In a welding positioner the driven chuck must run true with its spindle but have no electrical contact with it; the voltage is that of a welding source. This piece does the centring. Flat insulation, clamped screws and pins, which aren't yours, carry torque and weight in service. During fitting, though, the chuck and its plate, about 91 kg, may hang on your piece.

Along the axis, from the floor of the recess in the spindle's plate: the recess is 180 across and 3 deep. Then comes an insulating disc, 5 thick with a 180.5 bore, and then the chuck's plate, 25 thick with a 180 bore. The recess and this bore each have a 1 mm chamfer at the mouth, toward the disc. The chuck's body begins 34 from the datum.

Inside, screw heads with washers reach out to 128 diameter, and slots in the recess's floor to 155. Centring within 0.1 is enough. 100 a year.

It has to insulate, hold its size and carry 91 kg for a while. I choose glass-epoxy laminate, turned from tube and parted off; phenolic laminate doesn't hold its size closely enough for the fit it needs.

The outside is 179.96 ± 0.02. That is 0.04 less than both bores, so it slides in by hand. I have no tolerance for the bores, so I ask the designers of the spindle's plate and of the chuck's plate to hold them to H7, 180 to 180.04: that gives at most 0.1 off centre, and still 0.02 of play. With an outside of 179.9 the chuck's plate could sit 0.1 off centre with every size exact, and 0.14 with both bores at the top of H7, which misses the 0.1 by 0.04. Phenolic can use up the 0.02 of play: 20 °C warmer, it grows about 0.03 more than steel, and damp air swells it too. Glass-epoxy laminate grows about as steel does and takes up little water. A small chamfer at one end helps it into the second bore.

It is 33.5 long. The recess, the disc and the plate add up to 33, so it reaches through the plate's full thickness and stands out by 0.5. The chuck's body is then only 0.5 away and keeps it from wandering out, with no glue or screw.

The bore is 160, clear of the slots at 155 and of the washers. The wall of 10 is ample. The 91 kg, or 893 N, press hardest in the recess: of its 3, the chamfer takes 1 and the ring's play along the axis 0.5, and on 180 × 1.5 that makes 3.3 MPa, which the laminate bears many times over. So short a hold can't keep the chuck from tipping out, though, so it stays on the hoist until the clamped screws are in. The ring also stands between the screw heads and the chuck's plate.

The part in build123d (millimetres):

```python
"""Centring ring. Centres the chuck plate in the faceplate, and keeps them insulated."""

from build123d import *

FRONT_LAND = (180, 3)
CHUCK_PLATE_T = 25
INSULATOR_T = 5
CENTRING_RING = (160, FRONT_LAND[1] + INSULATOR_T + CHUCK_PLATE_T + 0.5)  # bore, length
LAMINATE_FIT = 0.04  # off a glass-epoxy ring, turned to 0.02 either way, in an H7 bore


def turned(outline):
    """A body of revolution about z from its (radius, z) outline."""
    with BuildPart() as body:
        with BuildSketch(Plane.XZ):
            Polygon(*outline, align=None)
        revolve(axis=Axis.Z)
    return body.part


def sleeve_outline(d, length):
    """The outside of a sleeve from its top, which has a lead-in."""
    return [(d / 2 - 0.5, length), (d / 2, length - 0.5), (d / 2, 0)]


CENTRING_OUTSIDE = sleeve_outline(FRONT_LAND[0] - LAMINATE_FIT, CENTRING_RING[1])

bore, length = CENTRING_RING

result = turned([*CENTRING_OUTSIDE, (bore / 2, 0), (bore / 2, length)])
```
